Design the housing round a generator engine's cooling fan. It gathers the air and sends it to the cylinder. Depths are forward from the crankcase's face; angles are seen from the front, anticlockwise from the right.

The fan turns clockwise. It is 172 mm across; its blades start at radius 56 and end at depth 80. Behind it, on the same shaft, turns the electric starter's toothed ring, 184 across, at depths 8 to 18. The pinion that drives it, 34 across, slides forward to depth 18 at radius 105, 118 degrees. A flat plate, 1.2 mm thick, closes the rear. Its window to the cylinder lies toward 25 degrees, from 80 to 139 mm out and 114 wide. M6 threads sit at radius 136, 120 and 121, at 84, 215 and 317 degrees.

A recoil starter stands in front: rim 142 across at depth 88, three feet at depth 98, radius 80, at 90, 210 and 330 degrees. Each foot is 3 mm thick and takes a 4.8 x 16 tapping screw. Pulling the rope loads each foot with up to 140 N sideways. A flat bundle of leads, 14 x 4, leaves along the plate at -28 degrees. Warm, vibrating; 20,000 a year.

Air leaves the fan all round but is wanted on one side, so the wall is a scroll. From the blades it stands about 9 mm off below, 21 at the left and 34 above, and it opens fully over the window. The toothed ring clears the wall by 4.6 mm below, and the pinion by 3.6 at the upper left. The inlet is 116 mm across, close to the blades' inner edge.

Heat, vibration and the starter's pull call for glass-filled nylon, PA6-GF30, injection moulded with 3 mm walls and 1.5° of draft. The roof's inside lies at 85 mm, 5 clear of the blades.

Three bosses, 10 mm across, rise from the roof to the starter's feet. With 140 N at 10 mm height, a boss bored 4 mm sees 1,400 / 96 = 15 MPa.

The ears are 4 mm thick with 9 mm holes, for shoulder screws with a shoulder of 8 x 4. The steel shoulder takes the tightening force, and the plastic can grow round it.

A 17 x 5.5 mm way at the rim lets the leads out.

CAD program (CadQuery, mm):

```python
"""Fan cover. A scroll that widens clockwise to the cylinder."""

from math import cos, radians, sin, tan
import cadquery as cq

WALL = 3
PILOT = 4
CYLINDER_ANGLE = 25
COWL_H, COWL_EARS, EAR_H, BACK_T, LEAD_ANGLE, LEAD_WAY = 88, [(136, 84), (120, 215), (121, 317)], 4, 1.21, -28, (17, 5.5)  # ears: radius, angle
RECOIL_SCREW_R = 80
RECOIL_Z = 98
THROAT_H = 143
SHROUD_U = 60


def polar(r, angle):
    return r * cos(radians(angle)), r * sin(radians(angle))


def on_cylinder(h, u):
    """A place along and across the cylinder, about the crankshaft."""
    c, s = polar(1, CYLINDER_ANGLE)
    return h * c - u * s, h * s + u * c


def level(z):
    return cq.Workplane("XY", origin=(0, 0, z))


def outline(points):
    """A polygon at the cowl's back; a third number in a point is that corner's radius."""
    wire = cq.Wire.makePolygon([cq.Vector(p[0], p[1], BACK_T) for p in points], close=True)
    for p in points:
        if len(p) > 2:
            at = cq.Vector(p[0], p[1], BACK_T)
            corner = min(wire.Vertices(), key=lambda v: (v.Center() - at).Length)
            wire = wire.fillet2D(p[2], [corner])
    return level(BACK_T).newObject([wire]).toPending()


THROAT = [(*on_cylinder(THROAT_H, s * (SHROUD_U + WALL)), 12) for s in (-1, 1)]
SCROLL = [(-112, 135, 100), (-112, -100, 100), (58, -100, 80), *THROAT]

cowl = outline(SCROLL).extrude(COWL_H - BACK_T, taper=1.5).faces(">Z").edges().fillet(8)

for r, angle in COWL_EARS:
    ear = (
        outline([(r - 14, -13), (r + 9, -9, 8), (r + 9, 9, 8), (r - 14, 13)])
        .extrude(EAR_H, taper=1)
        .cut(level(BACK_T).center(r, 0).circle(9 / 2).extrude(EAR_H))
    )
    cowl = cowl.union(ear.rotate((0, 0, 0), (0, 0, 1), angle))

cavity = (
    outline(SCROLL)
    .offset2D(-WALL)
    .extrude(COWL_H - BACK_T - WALL, taper=1.5)
    .faces(">Z").edges().fillet(8 - WALL)
)
cowl = cowl.cut(cavity)
cowl = cowl.cut(level(COWL_H - WALL).circle(116 / 2).extrude(WALL))

# way out for the stator's leads
lead_way = (
    level(BACK_T)
    .center(115, 0)
    .rect(30, LEAD_WAY[0])
    .extrude(LEAD_WAY[1], taper=5)
    .rotate((0, 0, 0), (0, 0, 1), LEAD_ANGLE)
)
cowl = cowl.cut(lead_way)

bosses = (
    level(COWL_H)
    .polarArray(RECOIL_SCREW_R, 90, 360, 3)
    .circle(10 / 2)
    .extrude(RECOIL_Z - COWL_H, taper=1)
)
depth = RECOIL_Z - COWL_H + WALL
pilot = cq.Solid.makeCone(
    PILOT / 2, PILOT / 2 - depth * tan(radians(0.6)), depth, cq.Vector(0, 0, 0), cq.Vector(0, 0, -1)
)
pilots = (
    level(RECOIL_Z)
    .polarArray(RECOIL_SCREW_R, 90, 360, 3)
    .eachpoint(lambda loc: pilot.moved(loc), True)
)

result = cowl.union(bosses).cut(pilots)
```
